The shoulder of our robot arm is a hollow aluminium elbow that joins two joints at right angles. Its outer bend is left open, so that fitters can reach the joints' screws and plug the cables. Your part closes that opening and completes the elbow's rounded shape.

Datum: the middle of the flat joint face on the casting. The opening's outline is about 116 mm across by 141 long, and the elbow's outer surface continues in a dome about 50 mm high. Two M3 threads, 6.5 mm deep, lie in the joint face, 51 mm to each side of the datum.

The cover carries no load beyond knocks and the cleaning cloth. It is taken off for service and painted to match the casting. Keep the inside as free as you can for the cables. 300 are needed a year.

An unloaded dome wants a thin, even wall, so I mould it in ABS at 2.6 mm. It opens fully toward the joint face, and the mould parts along that edge, where the line disappears against the casting. ABS takes the same paint as the arm.

Two round pillars, 12 mm thick at the joint, stand over the threads. Each has a 3.4 mm hole and a seat for the screw head 5 mm above the joint, so an M3 × 10 screw gets 5 mm of thread. Above the seat the pocket widens from 6.4 mm, to release from the mould and guide the key. The heads lie deep inside the dome's outline, out of the cloth's way.

The gate is on the rim. A recess 6 mm wide and 0.7 deep in the joint face takes what is left after trimming, so the cover still sits flat. The rest of the inside is free for cables.

CAD program (CadQuery, mm):

```python
"""Shoulder cover. The origin is where the axes of the shoulder's two joints cross; the brief's datum is the place SHOULDER_COVER, 9 mm from it, on a joint face tilted by 50 degrees about x."""

import math
import cadquery as cq

COVER_WALL = 2.6
LUG_D = 12
BOSS_H = 5
GATE_POCKET = (6, 0.7)  # width and depth: sinks the gate's vestige in a moulded cover's joint face
AROUND, BETWEEN = 48, 4  # points round a section, sections from row to row
SHOULDER_ROWS = (
    (-51, -80, 51, -80, 0, 51, 0, 2), (-51, -73, 52, -48, 0, 52, 0, 2), (-52, -68, 57, -14, 0, 56, 0, 2),
    (-53, -65, 56, 19, 0, 59, 2, 2), (-55, -63, 42, 42, 0, 60, 3, 2), (-57, -61, 19, 57, 0, 60, 2, 2),
    (-60, -60, -15, 60, 0, 60, 0, 2), (-63, -59, -42, 60, 0, 60, 0, 2), (-66, -59, -66, 59, 0, 59, 0, 2))
SHOULDER_COVER = cq.Location((0, 0, 0), (1, 0, 0), -50) * cq.Location((0, 0, 9))  # the middle of the joint face, z outward
SHOULDER_GATE = SHOULDER_COVER * cq.Location((58, 3, 0))
SHOULDER_LUGS = ((-51, 0), (51, 0))
CLEAR = {2.5: 2.9, 3: 3.4, 4: 4.5, 5: 5.5, 6: 6.6, 8: 9}


def turned(profile, at):
    """A solid of revolution about z from (diameter, z) corners."""
    body = cq.Workplane("XZ").polyline([(d / 2, z) for d, z in profile]).close().revolve(360, (0, 0), (0, 1))
    return body.val().moved(at)


def beyond(at):
    """All that lies above the plane of a place."""
    return cq.Workplane("XY").box(2400, 2400, 1200, centered=(True, True, False)).val().moved(at)


def sections(rows):
    """Points round each section; between the rows the sizes are eased, and never overshoot."""
    rates = [[v - u for u, v in zip(a, b)] for a, b in zip(rows, rows[1:])]
    slopes = [rates[0], *([2 * p * q / (p + q) if p * q > 0 else 0 for p, q in zip(a, b)] for a, b in zip(rates, rates[1:])), rates[-1]]
    eased = [[a + (b - a) * t * t * (3 - 2 * t) + (p * (1 - t) - q * t) * t * (1 - t) for a, b, p, q in zip(rows[k], rows[k + 1], slopes[k], slopes[k + 1])]
             for k in range(len(rates)) for t in (i / BETWEEN for i in range(BETWEEN))] + [rows[-1]]
    grid = []
    for y0, z0, y1, z1, x, half, shift, full in eased:
        middle, inward = cq.Vector(x, (y0 + y1) / 2, (z0 + z1) / 2), cq.Vector(0, (y0 - y1) / 2, (z0 - z1) / 2)
        grid.append([])
        for k in range(AROUND):
            c, s = math.cos(k * math.tau / AROUND), math.sin(k * math.tau / AROUND)
            r = (abs(c) ** full + abs(s) ** full) ** (-1 / full)
            grid[-1].append(middle + inward * (r * c - shift / inward.Length * (1 - (r * c) ** 2)) + cq.Vector(half * r * s, 0, 0))
    return grid


def outward(grid, i, k):
    row = grid[i]
    normal = (row[(k + 1) % len(row)] - row[k - 1]).cross(grid[min(i + 1, len(grid) - 1)][k] - grid[max(i - 1, 0)][k]).normalized()
    return normal if normal.dot(row[k] - row[k - len(row) // 2]) > 0 else normal * -1


def flowing(rows, wall=0):
    """A smooth body lofted through the rows; with a wall, the room inside it. Both end in the planes of the first and last row."""
    grid = sections(rows)
    ways = [[outward(grid, i, k) for k in range(AROUND)] for i in range(len(grid))]
    for end, inward in ((0, 1), (-1, -1)):
        axis = (grid[end][0] - grid[end][AROUND // 2]).cross(cq.Vector(1, 0, 0)).normalized()
        for k, way in enumerate(ways[end]):
            flat = way - axis * way.dot(axis)
            for i in range(2 * BETWEEN):
                ways[end + inward * i][k] += (flat * (1 / max(flat.dot(flat), 0.3)) - way) * (1 - i / (2 * BETWEEN)) ** 2
    points = [[p - way * wall for p, way in zip(*pair)] for pair in zip(grid, ways)]
    side = cq.Face.makeSplineApprox([row + row[:1] for row in points], tol=0.03, minDeg=3, maxDeg=3)
    ends = [cq.Face.makeFromWires(cq.Wire.assembleEdges([e]))
            for e in side.Edges() if (e.startPoint() - e.endPoint()).Length < 1e-5]
    return cq.Workplane(obj=cq.Solid.makeSolid(cq.Shell.makeShell([side, *ends])).fix())


def lug(at, z0, z1, d=LUG_D):
    """A boss that thickens away from the joint face."""
    return turned([(0, z0), (d + 0.04 * z0, z0), (d + 0.04 * z1, z1), (0, z1)], at)


SHOULDER_SCREWS = [SHOULDER_COVER * cq.Location((x, y, 0)) for x, y in SHOULDER_LUGS]


def screw_pocket(at):
    """A moulded counterbore for M3, with draft."""
    return turned([(0, -1), (CLEAR[3], -1), (CLEAR[3] + 0.2, BOSS_H), (6.4, BOSS_H), (8, 50), (0, 50)], at)


def gate_pocket(at):
    width, depth = GATE_POCKET
    pocket = cq.Workplane("XY", origin=(0, 0, -depth)).rect(width + 2, width).extrude(2 * depth, taper=10)
    return pocket.val().moved(at)


def cover_room(rows, screws):
    room = flowing(rows, COVER_WALL)
    for at in screws:
        room = room.cut(lug(at, -4, 60))
    return room


def link_cover(rows, opening, screws, gate):
    cover = flowing(rows).intersect(opening).cut(cover_room(rows, screws))
    for at in screws:
        cover = cover.cut(screw_pocket(at))
    return cover.cut(gate_pocket(gate))


result = link_cover(SHOULDER_ROWS, beyond(SHOULDER_COVER), SHOULDER_SCREWS, SHOULDER_GATE)
```
